- Root of a wire arm in a folding frame. Two of these mesh, so that neighbouring arms swing by equal and opposite angles, from -0.9 to 32 degrees.
- Datum: pivot axis and lower face.
- Turns on a brass post of 3.185 mm; the two posts are 7.6 mm apart. The pocket wall is 4.4 mm from the axis.
- The pocket is 3.9 mm deep. The part must stand 0.1 mm proud, where a cover clamps it with 84 N; friction on both faces holds the frame.
- Arm: half-hard brass wire, 2.5 mm, entering radially 2.0 mm above the datum. It must not be softened.
- Worst load: 415 N·mm from the arm, passed to the neighbour.
- All four in a frame should be one part. 2,000 a year.

Nineteen teeth of module 0.4 give the 7.6 mm centre distance, and the 8.4 mm tip circle clears the wall by 0.2 mm. At 4.0 mm thick the tooth sees 415 / 3.8 = 109 N, about 220 MPa in bending. Phosphor bronze yields at around 450 and runs well on a brass post. The blank is turned, reamed to 3.2 mm and hobbed; 0.008 mm off each tooth keeps backlash small.

The wire goes into a 2.52 mm reamed socket that runs through to the bore, so it bears at full section, with about 0.7 mm of bronze above and below. Soft solder fixes it without softening wire or teeth.

The socket sits a quarter pitch, 4.7 degrees, from a tooth's centre. With that offset, two identical pinions mesh when their arms stand at equal angles.

Both faces are dished 0.1 mm inside a 5 mm circle, so they rub near the rim, where friction has the longer lever.

The part in CadQuery (millimetres):

```python
"""Root pinion."""

from math import acos, cos, pi, radians, sin, tan
import cadquery as cq

BAR_H = 5.4
FLOOR = 1.5
TAKE_UP = 0.1  # the cover lies on the pinions, so far clear of posts, walls and bar
MODULE, TEETH, PRESSURE_ANGLE = 0.4, 19, 20
BACKLASH = 0.008  # off each pinion
PINION_T, PINION_BORE = BAR_H + TAKE_UP - FLOOR, 3.2
DISH_D, DISH = 5, 0.1  # both faces are dished, so that they rub near the rim
PIVOT_X = MODULE * TEETH / 2
TIMING = 90 / TEETH  # a quarter pitch between teeth and arm lets like pinions mesh
BREAK = 0.15  # on turned edges
WIRE = 2.5
SOCKET_D = WIRE + 0.02


def flank_point(radius, side, tooth):
    """A point on the flank of a tooth, involute above the base circle and radial below; tooth 0 lies along +x."""
    pressure = radians(PRESSURE_ANGLE)
    roll = acos(min(PIVOT_X * cos(pressure) / radius, 1))
    half = (pi * MODULE / 2 - BACKLASH) / (2 * PIVOT_X) + tan(pressure) - pressure - tan(roll) + roll
    angle = 2 * pi * tooth / TEETH + side * half
    return radius * cos(angle), radius * sin(angle)


root, base, tip = PIVOT_X - 1.25 * MODULE, PIVOT_X * cos(radians(PRESSURE_ANGLE)), PIVOT_X + MODULE
outline = cq.Workplane("XY").moveTo(*flank_point(root, -1, 0))
for tooth in range(TEETH):
    gap = 2 * pi * (tooth + 0.5) / TEETH
    outline = (
        outline.lineTo(*flank_point(base, -1, tooth))
        .threePointArc(flank_point(PIVOT_X, -1, tooth), flank_point(tip, -1, tooth))
        .lineTo(*flank_point(tip, 1, tooth))
        .threePointArc(flank_point(PIVOT_X, 1, tooth), flank_point(base, 1, tooth))
        .lineTo(*flank_point(root, 1, tooth))
        .threePointArc((root * cos(gap), root * sin(gap)), flank_point(root, -1, tooth + 1))
    )
pinion = outline.close().extrude(PINION_T)

dish = cq.Workplane("XY").circle(DISH_D / 2).extrude(DISH)
pinion = pinion.cut(dish).cut(dish.translate((0, 0, PINION_T - DISH)))

underside = cq.Workplane(cq.Plane(origin=(0, 0, DISH), xDir=(1, 0, 0), normal=(0, 0, -1)))
pinion = pinion.copyWorkplane(underside).cskHole(PINION_BORE, PINION_BORE + 2 * BREAK, 90)  # with a lead-in for the post

socket = (  # socket for the bow
    cq.Workplane("YZ", origin=(0, 0, PINION_T / 2))
    .circle(SOCKET_D / 2)
    .extrude(tip)
    .rotate((0, 0, 0), (0, 0, 1), TIMING)
)
result = pinion.cut(socket)
```
